- Carries a lamp board under a robot's tilting camera, and one end of the servo that tilts it.
- Datum: the tilt axis at the head's middle. Sizes in mm, seen from behind.
- Cradle plate: underside 14 above the axis, with two 3.4 holes 20 ahead, 9.5 to each side.
- Servo case: reaches 24.2 ahead and 8.4 above the axis. Its front ear lies against a plane 8 to the right of the middle, on the ear's left side. The ear ends 30.2 ahead; its hole is 27.5 ahead, level with the axis.
- Lamp board: 22 x 12 x 1.6, facing forward, with M2 screws 17.6 apart. Two wires leave its back, 4 apart and 4.2 below its middle, and must go out downward.
- Loads: about 10 N at the ear when the servo stalls, and 0.8 W of heat from the lamps.
- The yoke's cheeks stand 25 to each side.
- Rain and knocks from the front.

One solid block can hold board and servo in line and carry off the lamps' heat, so I mill it from 6061 and anodise it black. It is 26.5 mm wide and 19 high.

A shelf 5.2 mm thick runs back over the servo, clears its case by 0.4 mm and takes the cradle's two M3 screws. The body below it stops 0.3 mm ahead of the case. On the right it is cut back to the ear's plane, with an M2.5 thread for the ear's screw.

The board sits in a pocket 2.6 mm deep, which shields its edges, with 0.3 mm of play all round. Most of its back lies on metal, and two M2 screws hold it there.

From below, a slot of 8 by 9 mm goes up 8 mm and breaks into the pocket's floor. The wires turn down through it. Left open, the 0.3 mm gap round the board would lead rain from the front to the wires' joints behind it. So I have the board and its joints lacquered, with the lamps masked, before it goes in, and the gap then filled all round with neutral-cure silicone. To change the board, the silicone must be cut. Three directions of milling reach every face, and the inner corners have radii that a cutter can leave.

CAD program (build123d, mm):

```python
"""Lamp block. Holds the lamp board and the tilt servo's front ear. Origin in the middle of the front face; its top is screwed under the cradle."""

from build123d import *

SHEET = 2
CRADLE_TOP = 16
MINI = (32.4, 16.8, 31)
MINI_AXIS = 8.2
MINI_HOLES = 39
EAR_X = -8
EAR_Y = [MINI_AXIS - MINI[0] / 2 + s * MINI_HOLES / 2 for s in (-1, 1)]
LAMP_W, LAMP_H, LAMP_FRONT, LAMP_L = 26.5, 19, -43.5, 19
LAMP_BOARD = (22, 12)
LAMP_SCREWS = 17.6
LAMP_POCKET = 2.6
LAMP_PLAY = 0.6  # filled with neutral-cure silicone once the lacquered board is in
LAMP_R = 1.8
SHELF_L, SHELF_T, SHELF_SCREWS, SHELF_SCREWS_Y = 28, 5.2, 19, -20
REBATE_FROM, REBATE_R, WIRE_SLOT, WIRE_SLOT_Y = 10.8, 2.2, (8, 9, 8), 6.5
LAMP_TAP, EAR_TAP = (5, 6), (6.5, 7.5)  # thread and hole
MAX_Z = (Align.CENTER, Align.CENTER, Align.MAX)


def turned(*profile):
    """A solid of revolution about z through the points (diameter, z)."""
    with BuildPart() as part:
        with BuildSketch(Plane.XZ):
            Polygon(*[(d / 2, z) for d, z in profile], align=None)
        revolve(axis=Axis.Z)
    return part.part


def tapped(d, pitch, thread, depth):
    """The room of a blind tapped hole from z = 0 down."""
    core = d - pitch
    return turned((0, 0), (d, 0), (d, -thread), (core, -thread), (core, -depth), (0, -depth - 0.3 * core))


def facing(origin, z_dir, x_dir=None):
    return Location(Plane(origin=origin, z_dir=z_dir, x_dir=x_dir))


CRADLE_UNDER = CRADLE_TOP - SHEET
LAMP_Z = CRADLE_UNDER - LAMP_H / 2


def lamp_plan():
    with BuildSketch() as plan:
        Polygon((-LAMP_W / 2, 0), (LAMP_W / 2, 0), (LAMP_W / 2, LAMP_L), (EAR_X, LAMP_L), (EAR_X, REBATE_FROM), (-LAMP_W / 2, REBATE_FROM), align=None)
        fillet(plan.vertices().sort_by_distance((EAR_X, REBATE_FROM, 0))[0], REBATE_R)
    return plan.sketch


h = LAMP_H / 2
with BuildPart() as block:
    extrude(lamp_plan(), amount=h, both=True)
    with Locations((0, SHELF_L / 2, h)):
        Box(LAMP_W, SHELF_L, SHELF_T, align=MAX_Z)
    with BuildSketch(Plane.XZ):
        RectangleRounded(LAMP_BOARD[0] + LAMP_PLAY, LAMP_BOARD[1] + LAMP_PLAY, LAMP_R)
    extrude(amount=-LAMP_POCKET, mode=Mode.SUBTRACT)
    with BuildSketch(Plane.XY.offset(-h)):
        with Locations((0, WIRE_SLOT_Y)):
            RectangleRounded(*WIRE_SLOT[:2], LAMP_R)
    extrude(amount=WIRE_SLOT[2], mode=Mode.SUBTRACT)
    with Locations(*[facing((s * LAMP_SCREWS / 2, LAMP_POCKET, 0), (0, -1, 0)) for s in (-1, 1)]):
        add(tapped(2, 0.4, *LAMP_TAP), mode=Mode.SUBTRACT)
    with Locations(facing((EAR_X, EAR_Y[0] - LAMP_FRONT, -LAMP_Z), (-1, 0, 0))):
        add(tapped(2.5, 0.45, *EAR_TAP), mode=Mode.SUBTRACT)
    with Locations(*[(s * SHELF_SCREWS / 2, SHELF_SCREWS_Y - LAMP_FRONT, h) for s in (-1, 1)]):
        Cylinder(1.5, SHELF_T, align=MAX_Z, mode=Mode.SUBTRACT)  # M3

result = block.part
```
